Background: in a swivel caster, a fork's flat crown turns under a chair on a row of balls. This part is the fixed race above those balls. Heights count from the crown's top face.

- Twenty 4 mm balls run on a 27 mm circle, centres at +1.55 mm.
- A second fixed race meets this part's underside at +1.3 mm, on a flat 11.9 mm across.
- A 17 mm collar clamps it from above, round an 8 mm stem.
- The chair's face is at +6 mm and must not be touched.
- The crown is 35.6 mm across. Cover the balls and keep them in, but leave the crown free to turn.
- The wheel's 623 N acts 23 mm off the axis, so one side of the row pushes up with about 865 N; the worst ball carries an estimated 260 N.
- Dust, hair and grease; visible from the side.
- One million a year.

The balls push up 13.5 mm from the axis, while the collar ends at 8.5 mm. The race therefore bends over an overhang of at least 5 mm and also needs a hard surface. Case-hardening steel 16MnCr5 gives both a hard track and a strong core.

It is pressed from 1.5 mm strip: blanked, dished, pierced to 8.2 mm, then hardened 0.3 mm deep. The track has a radius of 2.05 mm, which leaves 0.05 mm round each ball for paint and play. From the track the centre dips to a flat at +1.3 mm, where it meets the other race. That solid contact fixes the play, whatever the clamping force.

The top lies at +5.1 mm, 0.9 mm under the chair. The rim slopes down steeply to 35 mm across and stops at +1.3 mm. The gap to the crown, 1.6 mm at its narrowest, is too narrow for a 4 mm ball, but open to dust, grit and hair. Black electrocoat covers it, and will wear in the track.

The model, in FreeCAD:

```python
"""Cap."""

from math import acos, cos, radians, sin, tan
import FreeCAD as App
import Part
from FreeCAD import Vector

BALL_D = 4
UPPER_R = 13.5
TRACK_R = BALL_D / 2 + 0.05  # room for coat and play
TRACK_DEPTH = 0.5  # coined into the crown, whose track wraps the balls about 40 degrees to both sides of the load
UPPER_Z = TRACK_R - TRACK_DEPTH
RACE_T, RACE_BEND_R = 1.5, 1.5  # the strip, and its inner bend radius
CAP_D, CAP_RIM_SLOPE = 35, 62
CAP_GAP = 1.3  # under the cap's rim and its centre; the other race meets it there, and their formed depths set the swivel's play
TAIL_D = 8
HOLE_PLAY = 0.2  # of the stem's 8 mm tail in the hole


def cap_section():
    """Section of the cap's strip: a dished centre, the track over the upper balls, and the trimmed rim."""
    reach = RACE_BEND_R + RACE_T + TRACK_R  # between the centres of the bend and the track
    bend_z = CAP_GAP + RACE_T + RACE_BEND_R
    rise = acos((bend_z - UPPER_Z) / reach)
    bend_x = UPPER_R - reach * sin(rise)
    slope = radians(CAP_RIM_SLOPE)
    hole_r, rim_r = (TAIL_D + HOLE_PLAY) / 2, CAP_D / 2

    def bend(r, angle):
        return Vector(bend_x + r * sin(angle), 0, bend_z - r * cos(angle))

    def track(r, angle):
        return Vector(UPPER_R + r * sin(angle), 0, UPPER_Z + r * cos(angle))

    under_bend, over_track = RACE_BEND_R + RACE_T, TRACK_R + RACE_T
    under = track(TRACK_R, slope)
    over = track(over_track, slope)
    crest = (slope - rise) / 2

    hole_under = Vector(hole_r, 0, CAP_GAP)
    hole_over = Vector(hole_r, 0, CAP_GAP + RACE_T)
    rim_inner = Vector(under.x + (under.z - CAP_GAP) / tan(slope), 0, CAP_GAP)
    rim_under = Vector(rim_r, 0, CAP_GAP)
    rim_over = Vector(rim_r, 0, over.z - (rim_r - over.x) * tan(slope))

    outline = [
        Part.LineSegment(hole_under, bend(under_bend, 0)),
        Part.Arc(bend(under_bend, 0), bend(under_bend, rise / 2), bend(under_bend, rise)),
        Part.Arc(bend(under_bend, rise), track(TRACK_R, crest), under),
        Part.LineSegment(under, rim_inner),
        Part.LineSegment(rim_inner, rim_under),
        Part.LineSegment(rim_under, rim_over),
        Part.LineSegment(rim_over, over),
        Part.Arc(over, track(over_track, crest), track(over_track, -rise)),
        Part.Arc(track(over_track, -rise), bend(RACE_BEND_R, rise / 2), bend(RACE_BEND_R, 0)),
        Part.LineSegment(bend(RACE_BEND_R, 0), hole_over),
        Part.LineSegment(hole_over, hole_under),
    ]
    return Part.Face(Part.Wire([curve.toShape() for curve in outline]))


cap = cap_section().revolve(Vector(0, 0, 0), Vector(0, 0, 1), 360)

result = cap
Part.show(result)
```
